A tourbillon's escape wheel is driven by a pinion that rolls round a fixed wheel. It has to turn 12 times in its cage for each turn of the cage.

Heights are from the main plate. The fixed wheel has 84 teeth of module 0.12, 20 degrees, shift -0.3, from 0 to 0.4; its axis is 5.46 mm from the pinion's. The pinion's lower bearing is a jewel with a 0.5 mm bore, from 0.85 to 1.25, flush with the underside of the cage's base. The upper jewel has a 0.2 mm bore, from 2.2 to 2.6.

The escape wheel's soft collet, bored 0.48, is pressed on between the jewels, from 1.28 to 2.05. The pinion enters from below, before the collet goes on.

The teeth carry 0.006 N at most. It starts and stops six times a second for years, so friction and inertia matter more than strength. 100 a year.

84 / 12 gives 7 leaves, shifted +0.3 to cancel the wheel's shift at 5.46 mm. They hang below the cage's base, from 0.1 to 0.82, clear of the plate by 0.1 mm and of the base by 0.03.

Above them a 0.49 mm journal runs through the lower jewel with 0.01 mm of play and carries the collet, 0.01 mm tight. It is thinner than the leaves' root circle of 0.61 mm, so the pinion slides in from below and the leaves' ends form the shoulder. At 2.17 the journal steps down to a 0.19 mm pivot, which keeps friction low at the top.

The pinion is turned and milled from pivot steel that is already hardened and tempered. No heat treatment follows that could bend so thin a part, and leaves and pivots only need polishing.

The part in CadQuery (millimetres):

```python
"""Escape pinion."""

from math import acos, cos, degrees, pi, radians, sin, tan
import cadquery as cq


class Gear:
    """Involute teeth of 20 degrees. The wheels carry the backlash."""

    def __init__(self, module, teeth, shift):
        self.module = module
        self.teeth = teeth
        self.shift = shift
        self.pitch = module * teeth / 2
        self.tip = self.pitch + module * (1 + shift)
        self.root = self.tip - 2.25 * module
        self.backlash = 0.03 * (teeth > 10)


def polar(radius, angle):
    return radius * cos(radians(angle)), radius * sin(radians(angle))


ESCAPE_PINION = Gear(0.12, 7, 0.3)
SHAKE = 0.03
FINE_PIVOT = 0.19
JOURNAL = 0.49
PIVOT_L = 0.35
FIXED_Z = (0, 0.4)
BASE_Z = (0.85, 1.45)
ESCAPE_BRIDGE_Z = (2.2, 2.6)


def rod(d, z0, z1):
    return cq.Workplane("XY", origin=(0, 0, z0)).circle(d / 2).extrude(z1 - z0)


def teeth(gear, z0, z1):
    """A gear with a tooth on +X. Each flank is an arc through three points of the involute."""
    angle, step = radians(20), 360 / gear.teeth
    base = gear.pitch * cos(angle)
    thick = gear.module * (pi / 2 + 2 * gear.shift * tan(angle)) - gear.backlash
    foot = max(base, gear.root)
    flank = [(r, degrees(thick / 2 / gear.pitch + tan(angle) - angle - tan(acos(base / r)) + acos(base / r)))
             for r in (foot, (foot + gear.tip) / 2, gear.tip)]
    half = flank[0][1]

    outline = cq.Workplane("XY", origin=(0, 0, z0)).moveTo(*polar(foot, -half))
    for k in range(gear.teeth):
        turn = step * k
        up = [polar(r, turn - a) for r, a in flank]
        down = [polar(r, turn + a) for r, a in flank[::-1]]
        outline = outline.threePointArc(up[1], up[2]).lineTo(*down[0]).threePointArc(down[1], down[2])
        if foot > gear.root + 0.01:
            outline = (
                outline
                .lineTo(*polar(gear.root, turn + half))
                .lineTo(*polar(gear.root, turn + step - half))
            )
        if k < gear.teeth - 1:
            outline = outline.lineTo(*polar(foot, turn + step - half))
    return outline.close().extrude(z1 - z0)


result = (
    teeth(ESCAPE_PINION, FIXED_Z[0] + 0.1, BASE_Z[0] - SHAKE)
    .union(rod(JOURNAL, FIXED_Z[1], ESCAPE_BRIDGE_Z[0] - SHAKE))
    .union(rod(FINE_PIVOT, FIXED_Z[1], ESCAPE_BRIDGE_Z[0] + PIVOT_L))
)
```
